Two uprights hang from a ceiling and need cross-bars between them. There are seven in the machine, so seven a year, all alike please.

The uprights' inner faces are 360 mm apart. Each upright is 45 mm thick, and at every bar's middle it has a 9 mm hole whose screw head sits 11 mm below the outer face.

Valves, manifolds, cable hubs and clamps are mounted on the bars, at places that will only be settled during fitting, and on any side. Two of the bars also hold an upright slide that weighs about 20 kg with its load; reckon that one bar may carry it alone. Its centre of mass lies about 120 mm behind the bars' middles. The slide moves at up to 200 mm/s.

Because nobody knows yet where the valves and clamps will go, the bar should accept a nut anywhere. Slotted profile does that on all four sides without a drilled hole. I choose 45 × 45 in 6063, which matches the uprights' thickness, and saw it to 360 mm.

Each end needs one thread on the bar's middle. The profile's core is 10.2 mm, so it is tapped M12, 15 mm deep, and takes a steel insert with an M8 thread. An M8 × 55 screw has 34 mm of upright to cross and reaches 21 mm into the bar, through the whole insert.

One screw per end stops the bar from turning only by friction. If one bar carries the slide alone, 20 kg at 120 mm twist it with 24 N m, and a stop from 200 mm/s within 5 mm, at 4 m/s², makes that 33 N m. Tightened to 16 N m, each M8 screw presses with about 10 kN; at a friction of 0.15 and a mean radius of 15 mm, the two ends together hold 45 N m. That is acceptable, and the second bar adds to it: clamped to the same slide, the two hold each other against twisting. Bending is slight: 18 N m at mid-length, under 2 MPa. With identical ends and no other holes, all seven are the same piece.

CAD program (build123d, mm):

```python
"""Rung."""

from collections import namedtuple
from build123d import *

UP = (0, 0, 1)
DOWN = (0, 0, -1)
CUT = Mode.SUBTRACT
TAP_DRILL = {3: 2.5, 4: 3.3, 5: 4.2, 6: 5, 8: 6.8, 12: 10.2}
PITCH = {3: 0.5, 4: 0.7, 5: 0.8, 6: 1, 8: 1.25, 12: 1.75}
Bore = namedtuple("Bore", "at along d depth through thread thread_depth head sink fine reamed", defaults=(True, 0, 0, 0, 0, 0, False))  # fine: a pitch other than the coarse one


def tapped(m, points, along, depth, through=0):
    """Threads of this depth: blind, or with the core drilled through a piece so thick."""
    return [Bore(p, along, TAP_DRILL[m], through or depth + 2.5 * PITCH[m], bool(through), m, depth) for p in points]


def row(count, pitch, middle=0):
    return [middle + pitch * (k - (count - 1) / 2) for k in range(count)]


def frame(origin, z, x=None):
    return Plane(origin, x_dir=x, z_dir=z).location


SLOT_OPEN, SLOT_LIP, SLOT_WIDE, SLOT_DEEP, SLOT_FLOOR = 10.3, 4.5, 20, 11, 14.4  # lips and voids differ a little from maker to maker
PROFILE_R, CORE_D, INSERT_D, INSERT_L = 3, TAP_DRILL[12], 12, 15  # the cores of slot 10 profile take M12; a steel insert brings that to M8
Section = namedtuple("Section", "cell nx ny")
P80X80 = Section(40, 2, 2)
P45X45 = Section(45, 1, 1)
Profile = namedtuple("Profile", "section length holes")
LIGHT = 45


def cores(section):
    return [(x, y) for x in row(section.nx, section.cell) for y in row(section.ny, section.cell)]


def end_taps(points, length, ends=(0, 1)):
    """Threads for the inserts in a profile's core bores."""
    return [hole for end in ends for hole in tapped(INSERT_D, [(x, y, end * length) for x, y in points], DOWN if end else UP, INSERT_L)]


PANEL_W = 360
RUNG = Profile(P45X45, PANEL_W, end_taps([(0, 0)], PANEL_W))


def drill(holes):
    """Cuts holes with their threads and counterbores, one pattern for each size."""
    patterns = {}
    for hole in holes:
        for d, depth in ((hole.d, hole.depth), (hole.thread, hole.thread_depth), (hole.head, hole.sink)):
            if d:
                patterns.setdefault((d, depth), []).append(frame(hole.at, hole.along))
    for (d, depth), mouths in patterns.items():
        with Locations(*mouths):
            Cylinder(d / 2, depth, align=(Align.CENTER, Align.CENTER, Align.MIN), mode=CUT)


def t_slots(places):
    """Cuts slots into the sketch in hand; each place is (x, y, turn), and an unturned slot opens toward +y."""
    side = [(SLOT_OPEN / 2, 1), (SLOT_OPEN / 2, -SLOT_LIP), (SLOT_WIDE / 2, -SLOT_LIP), (SLOT_WIDE / 2, (SLOT_WIDE - SLOT_FLOOR) / 2 - SLOT_DEEP), (SLOT_FLOOR / 2, -SLOT_DEEP)]
    with Locations(*[Location((x, y, 0), turn) for x, y, turn in places]):
        Polygon(*[(-x, y) for x, y in side], *side[::-1], align=None, mode=CUT)


def profile_section(section):
    w, h = section.nx * section.cell, section.ny * section.cell
    with BuildSketch() as shape:
        RectangleRounded(w, h, PROFILE_R)
        t_slots([(x, side * h / 2, 90 - 90 * side) for x in row(section.nx, section.cell) for side in (1, -1)])
        t_slots([(side * w / 2, y, -90 * side) for y in row(section.ny, section.cell) for side in (1, -1)])
        with Locations(*cores(section)):
            Circle(CORE_D / 2, mode=CUT)
        if section is P80X80:  # a cross-shaped void
            for size in ((73, 14), (14, 73), (26, 26)):
                Rectangle(*size, mode=CUT)
        elif section is not P45X45:  # a void between each two cells
            places = [Location((x, 0, 0)) for x in row(section.nx - 1, LIGHT)] or [Location((0, 0, 0), 90)]
            with Locations(*places):
                Rectangle(19, 39, mode=CUT)
                Rectangle(24, 16, mode=CUT)
    return shape.sketch


profile = RUNG

with BuildPart() as bar:
    extrude(profile_section(profile.section), profile.length, UP)
    drill(profile.holes)

result = bar.part
```
